- A safety light curtain guards the side where a truck fetches pallets. Sender and receiver each need an upright that keeps them in line.
- Curtain bar: 1,650 mm long, about 2.3 kg. It is held on 24 mm round bosses at 110 and 1,800 mm above the floor.
- On the opposite side, an emergency-stop box at 1,200 mm, on the same kind of bosses.
- Two 8 mm plates from the machine's frame reach the upright at 120 and 1,800 mm.
- It must take a person leaning on it with 300 N at mid height, and move less than 3 mm.
- 40 a year. Trucks pass close by, so it should be slim.

Stiffness between the two frame plates decides this piece. They are 1,680 apart, so 300 N at mid height bends it with 300 x 1.68 / 4 = 126 N m.

Square tube of S235, 40 x 40 x 3, bears about 27 MPa and moves 1.5 mm, half of what is allowed. A 30 x 30 x 2 tube would move more than 5.

Square tube also gives flat faces, so the 24 mm bosses can be welded on opposite sides without saddles.

The length is 1,850: it starts at the floor and ends 50 above the upper fixings, which leaves room for their welds. The tube is sawn square and has no holes, since the bosses carry the threads.

The model, in CadQuery:

```python
"""Wing post."""

import cadquery as cq

JAW_TUBE = (40, 40, 3)
WING_POST = 1850


def cut_tube(section, length, plane):
    """A length of hollow section along the plane's normal."""
    width, height, wall = section
    outer = cq.Workplane(plane).rect(width, height).extrude(length).edges("|Z").fillet(2 * wall)
    bore = (
        cq.Workplane(plane)
        .rect(width - 2 * wall, height - 2 * wall)
        .extrude(length)
        .edges("|Z")
        .fillet(wall)
    )
    return outer.cut(bore)


result = cut_tube(JAW_TUBE, WING_POST, "XY")
```
